- The stop that a cabinet door shuts against, and the catch for its quarter-turn latch.
- Fixed inside a 1.2 mm steel side wall. Datum: that wall's inner face and the cabinet's front.
- The door's rear edge comes to rest 20 mm behind the front, and its side is 9.8 mm from the wall.
- The latch's cam is 16 mm wide. Locked, it points at the wall, its tip 10.8 mm from it and its near face 21.7 mm behind the front.
- The latch's body begins 28 mm from the wall.
- Load: a hand pulling at the locked door.
- Must match the painted cabinet. 200 a year.

The door's edge and the cam leave 1.7 mm between them, and the stop must fit in there. Sheet of 1.2 mm leaves the cam 0.5 mm to swing in behind it.

An angle does the job: a 20 mm leg lies on the wall and a 17 mm leg stands out from it. That passes the door's side by 7.2 mm and the cam's tip by 6.2 mm, and stays 11 mm clear of the latch's body. The height of 80 mm gives the door a long edge to rest on and spreads the cam's pull beyond its own 16 mm.

DC01 is the natural choice, since it bends easily and spot welds to the steel wall without screws that would show outside. The blank is laser-cut and bent once with a 1.2 mm inside radius. It is welded in first and then powder coated with the cabinet.

The part in OpenSCAD (millimetres):

```openscad
// Striker. The origin is on the wall's inner face, 20 mm behind the cabinet's front and level with the axis of the latch's cam; x points away from the wall, y to the rear.

$fn = 96;

SHEET = 1.2;
STRIKER = [17, 20, 80];

reach = STRIKER[0];
leg = STRIKER[1];
height = STRIKER[2];

function arc(centre, r, from, to, steps = $fn / 4) =
    [for (k = [0:steps]) let (a = from + (to - from) * k / steps) centre + r * [cos(a), sin(a)]];

// The section of an angle of sheet with its corner at the origin; its bend is square, with an inside radius of t.
module folded(t, reach, leg) {
    centre = [2 * t, 2 * t];
    polygon(concat(
        [[0, leg]],
        arc(centre, 2 * t, 180, 270),
        [[reach, 0], [reach, t]],
        arc(centre, t, 270, 180),
        [[t, leg]]
    ));
}

linear_extrude(height = height, center = true)
    folded(SHEET, reach, leg);
```
